Each toy drive unit has two of these, so we need 1,000,000 a year: the rim joins a rubber tyre to a plastic shaft end and must push on and off by hand. Measured along the axle from the gearbox's middle, the shaft is 5.4 mm round with 3.6 mm flats from 10.9 mm to its tip at 18.8 mm, where a 1.3 mm long lead-in narrows it to 4.8 mm by 3 mm, and chassis nuts standing 22.4 mm from the axle reach out to 13.8 mm. The tyre is centred at 27.65 mm, with 2 mm wide beads of 47.8 mm bore, 22.9 mm over their outer faces, and above 51 mm diameter it is 26.2 mm wide; the wheel takes 25 N and up to 0.11 N m indoors.

The chassis nuts keep the barrel away from the gearbox, while the shaft ends well short of the tyre's middle. A hub of 11.25 mm therefore stands 3.5 mm proud of the rim, and the barrel starts at 14.4 mm, 0.6 mm clear of the nuts.

The socket's flats carry the torque. Four crush ribs, 3.52 mm apart across the 3.6 mm shaft, hold it lightly enough for a hand, and the socket's floor stops the tip.

Each bead lies on a 49 mm seat between a 51 mm lip and a 0.4 mm ramped hump. This bed is an undercut, so the ABS mould needs two slides. Five spokes are hollow behind, with a 1.7 mm skin and a 1.2 mm rib that deepens toward the barrel. That keeps them stiff, but as drawn they would sink: each tip is solid for 4.1 mm between its hollow and the bead seat. Before the mould is cut, each hollow must run on through the ledge to 44 mm diameter under a full 1.7 mm skin, which leaves 2.5 mm to the seat.

The model, in build123d:

```python
"""Wheel rim. Barrel, five hollow ribbed spokes, a bowl with its boss and studs, and the long hub with the socket.

z runs outward along the axle from the tyre's middle, which lies 27.65 mm from the gearbox's middle."""

import math
from build123d import *

DRAFT, PIN_DRAFT = 1, 0.6  # degrees: spokes and bowl, doubled on boss and studs; barrel bore, hub, core and ribs
LEAD_IN = 0.3
SHAFT_D = 5.4
FLAT_LENGTH = 7.9
WHEEL_WIDTH, HUB_PROUD = 26.5, 3.5  # 5 mm stay between case and rim, for a bracket of 2 mm and an M3 head or nut
WHEEL_FACE = WHEEL_WIDTH / 2
RIM_D, LIP_THICK, LIP_LAND, LIP_STEP, LIP_SLOPE = 51, 1.8, 1.2, 0.2, 0.5
BED_D, WELL_D, BARREL_BORE = 49, 48, 44.8  # the beads' seats and the well between them
BEAD_WIDTH = 2
BEAD_PLAY = 0.3
HUMP_HEIGHT, HUMP_LAND, HUMP_RAMP = 0.4, 0.5, 25  # a bead rides over these low ramps, and then stays at its lip
LEDGE_BORE, LEDGE_TOP = 40.8, 8.3
SPOKES, SPOKE_TIP_R, SPOKE_TIP_Z, SPOKE_TIP_WIDTH, SPOKE_TAPER, CROTCH_RADIUS = 5, 21.3, 11.6, 6, 7, 6
SPOKE_BACK, SPOKE_WALL, SPOKE_SKIN, SPOKE_EDGE = 7, 1.2, 1.7, 0.6
RIB_THICK, RIB_BACK = 1.2, (3.5, -3)  # level of the back edge at the cup and at the barrel
RECESS_D, RECESS_FLOOR, BOSS_D, BOSS_TOP = 17.6, 6.5, 9.8, 10.8
CUP_D, CUP_BACK, CUP_DRAFT = 16, 3.2, 18
STUD_CIRCLE, STUD_D, STUD_TOP = 13.6, 1.4, 9.8
HUB_D, HUB_END = 11.25, -WHEEL_FACE - HUB_PROUD
SOCKET_D, SOCKET_FLATS = SHAFT_D - 0.01, 3.66  # push fit on the TT gear motor shaft
SOCKET_DEPTH, CORE_D, CORE_FLATS = FLAT_LENGTH, 4.4, 3.5
GRIP_FLATS, GRIP_RIB_D, GRIP_PITCH, GRIP_RAMP = 3.52, 0.5, 2.4, 1  # four crush ribs bite on the shaft's flats
ON_BASE = (Align.CENTER, Align.CENTER, Align.MIN)
FROM_BELOW = (Align.CENTER, Align.MIN)


def tan(degrees):
    return math.tan(math.radians(degrees))


def polar(radius, angle):
    return radius * math.cos(angle), radius * math.sin(angle)


def flatted(diameter, flats):
    """A circle with two flats, which face along x."""
    with BuildSketch() as section:
        Circle(diameter / 2)
        Rectangle(flats, 2 * diameter, mode=Mode.INTERSECT)
    return section.sketch


def post(diameter, foot, top, draft=0):
    """A round on the z axis, with its diameter at foot, which narrows toward top."""
    with BuildPart() as round_post:
        with BuildSketch(Plane.XY.offset(foot)):
            Circle(diameter / 2)
        extrude(amount=top - foot, taper=draft)
    return round_post.part


def star(inset=0):
    """Five tapered spokes, the first on +x, with round crotches."""
    reach, half_pitch = BED_D / 2, math.pi / SPOKES
    half_width = lambda r: SPOKE_TIP_WIDTH / 2 - inset + (SPOKE_TIP_R - r) * tan(SPOKE_TAPER)
    crotch_r = half_width(0) / (math.sin(half_pitch) + math.cos(half_pitch) * tan(SPOKE_TAPER))
    spoke = [Vector(reach, -half_width(reach)), Vector(reach, half_width(reach)), Vector(polar(crotch_r, half_pitch))]
    with BuildSketch() as outline:
        Polygon(*[corner.rotate(Axis.Z, k * 360 / SPOKES) for k in range(SPOKES) for corner in spoke], align=None)
        fillet(outline.vertices().sort_by_distance((0, 0, 0))[:SPOKES], CROTCH_RADIUS + inset)
    return outline.sketch


def dish(drop=0):
    """The body of revolution that bounds the spokes: level round the centre, falling to the tips."""
    wall_r = (BED_D + BARREL_BORE) / 4
    with BuildPart() as body:
        with BuildSketch(Plane.XZ):
            with BuildLine():
                crown = TangentArc((BOSS_D / 2, WHEEL_FACE - drop), (SPOKE_TIP_R, SPOKE_TIP_Z - drop), tangent=(1, 0))
                Polyline(crown @ 1, (wall_r, SPOKE_TIP_Z - drop - 1.5 * (wall_r - SPOKE_TIP_R)), (wall_r, 0), (0, 0), (0, WHEEL_FACE - drop), crown @ 0)
            make_face()
        revolve(axis=Axis.Z)
    return body.part


def spoke_star():
    with BuildPart() as spokes:
        with BuildSketch(Plane.XY.offset(SPOKE_BACK)):
            add(star())
        extrude(amount=WHEEL_FACE, taper=DRAFT)
        add(dish(), mode=Mode.INTERSECT)
        flanks = [e for e in spokes.edges() if e.bounding_box().min.Z > LEDGE_TOP and e.geom_type != GeomType.CIRCLE]
        fillet(flanks, SPOKE_EDGE)
        with BuildPart(mode=Mode.SUBTRACT):  # hollow behind
            with BuildSketch(Plane.XY.offset(SPOKE_BACK)):
                add(star(SPOKE_WALL))
            extrude(amount=WHEEL_FACE - SPOKE_BACK, taper=DRAFT)
            add(dish(SPOKE_SKIN), mode=Mode.INTERSECT)
            add(post(LEDGE_BORE, SPOKE_BACK, WHEEL_FACE, DRAFT), mode=Mode.INTERSECT)
            add(post(RECESS_D + 2.4 * SPOKE_WALL, SPOKE_BACK, WHEEL_FACE, -DRAFT), mode=Mode.SUBTRACT)
    return spokes.part


def spoke_rib():
    """The rib behind the spoke on +x, which deepens toward the barrel."""
    start, end = RECESS_D / 2 - SPOKE_WALL, (WELL_D + BARREL_BORE) / 4
    with BuildPart() as rib:
        with BuildSketch(Plane.YZ):
            with Locations((0, RIB_BACK[1])):
                Trapezoid(RIB_THICK, WHEEL_FACE - RIB_BACK[1], 90 + PIN_DRAFT, align=FROM_BELOW)
        extrude(amount=end)
        with BuildSketch(Plane.XZ):
            with BuildLine():
                back = TangentArc((start, RIB_BACK[0]), (end, RIB_BACK[1]), tangent=(1, -0.15))
                Polyline(back @ 1, (end, WHEEL_FACE), (start, WHEEL_FACE), back @ 0)
            make_face()
        extrude(amount=RIB_THICK, both=True, mode=Mode.INTERSECT)
        add(dish(SPOKE_SKIN / 2), mode=Mode.INTERSECT)
    return rib.part


def rim_barrel():
    """Each of the tyre's beads lies between a lip and a low hump; a ledge inside carries the spoke tips."""
    lip_r, bed_r, bore_r = RIM_D / 2, BED_D / 2, BARREL_BORE / 2
    lip_z = WHEEL_FACE - LIP_THICK
    seat_z = lip_z - BEAD_WIDTH - BEAD_PLAY
    hump_r, hump_z = bed_r + HUMP_HEIGHT, seat_z - HUMP_HEIGHT / tan(HUMP_RAMP)
    bed = [(lip_r, WHEEL_FACE), (lip_r, lip_z), (bed_r, lip_z), (bed_r, seat_z), (hump_r, hump_z), (hump_r, hump_z - HUMP_LAND),
           (WELL_D / 2, hump_z - HUMP_LAND - (hump_r - WELL_D / 2) / tan(HUMP_RAMP))]
    inside = [(bore_r + (WHEEL_FACE + SPOKE_BACK) * tan(PIN_DRAFT), -WHEEL_FACE), (bore_r, SPOKE_BACK), (LEDGE_BORE / 2, SPOKE_BACK), (LEDGE_BORE / 2, LEDGE_TOP),
              (bore_r - 0.3, LEDGE_TOP), (bore_r - 0.1, WHEEL_FACE - LIP_SLOPE), (lip_r - LIP_LAND, WHEEL_FACE - LIP_STEP), (lip_r - LIP_LAND + LIP_STEP, WHEEL_FACE)]
    with BuildPart() as barrel:
        with BuildSketch(Plane.XZ) as section:
            with BuildLine():
                Polyline(*bed, *[(r, -z) for r, z in reversed(bed)], *inside, close=True)
            make_face()
            fillet([v for v in section.vertices() if abs(v.Y) > lip_z + 0.05 and not bore_r + 1 < v.X < lip_r - 0.1], SPOKE_EDGE)
        revolve(axis=Axis.Z)
    return barrel.part


def grip_rib():
    """A crush rib on the z axis, along the socket: it rises by a ramp behind the lead-in."""
    foot = HUB_END + LEAD_IN
    with BuildPart() as rib:
        with Locations((0, 0, foot)):
            Cone(GRIP_RIB_D / 5, GRIP_RIB_D / 2, GRIP_RAMP, align=ON_BASE)
        add(post(GRIP_RIB_D, foot + GRIP_RAMP, HUB_END + SOCKET_DEPTH))
    return rib.part


with BuildPart() as rim:
    add(rim_barrel())
    add(spoke_star())
    with PolarLocations(0, SPOKES):
        add(spoke_rib())
    with BuildPart() as cup:
        add(post(CUP_D, CUP_BACK, SPOKE_BACK, -CUP_DRAFT))
        fillet(cup.edges().sort_by(Axis.Z)[0], SPOKE_SKIN)
    add(post(HUB_D, HUB_END, CUP_BACK, -PIN_DRAFT))
    chamfer(rim.faces().sort_by(Axis.Z)[0].edges(), LEAD_IN)
    with BuildSketch(Plane.XZ):  # the bowl round the centre boss
        with BuildLine():
            bowl = TangentArc((RECESS_D / 2, WHEEL_FACE), (BOSS_D / 2 + 1, RECESS_FLOOR), tangent=(-tan(DRAFT), -1))
            Polyline(bowl @ 1, (0, RECESS_FLOOR), (0, WHEEL_FACE), bowl @ 0)
        make_face()
    revolve(axis=Axis.Z, mode=Mode.SUBTRACT)
    with BuildPart() as boss:
        add(post(BOSS_D, RECESS_FLOOR, BOSS_TOP, 2 * DRAFT))
        fillet(boss.edges().sort_by(Axis.Z)[-1], SPOKE_EDGE)
    with BuildPart() as studs:
        with PolarLocations(STUD_CIRCLE / 2, SPOKES, 180 / SPOKES):
            add(post(STUD_D, RECESS_FLOOR, STUD_TOP, 2 * DRAFT))
        fillet(studs.edges().group_by(Axis.Z)[-1], STUD_D / 3)
    # The socket's flats carry the torque and its floor stops the shaft; a narrower core runs on to under the boss.
    with BuildSketch(Plane.XY.offset(HUB_END)):
        add(flatted(SOCKET_D, SOCKET_FLATS), rotation=90)
    extrude(amount=SOCKET_DEPTH, mode=Mode.SUBTRACT)
    with BuildSketch(Plane.XY.offset(HUB_END + SOCKET_DEPTH)):
        add(flatted(CORE_D, CORE_FLATS), rotation=90)
    extrude(amount=BOSS_TOP - SPOKE_SKIN - HUB_END - SOCKET_DEPTH, taper=PIN_DRAFT, mode=Mode.SUBTRACT)
    chamfer(rim.faces().sort_by(Axis.Z)[0].inner_wires()[0].edges(), LEAD_IN)
    with GridLocations(GRIP_PITCH, GRIP_FLATS + GRIP_RIB_D, 2, 2):
        add(grip_rib())

result = rim.part
```
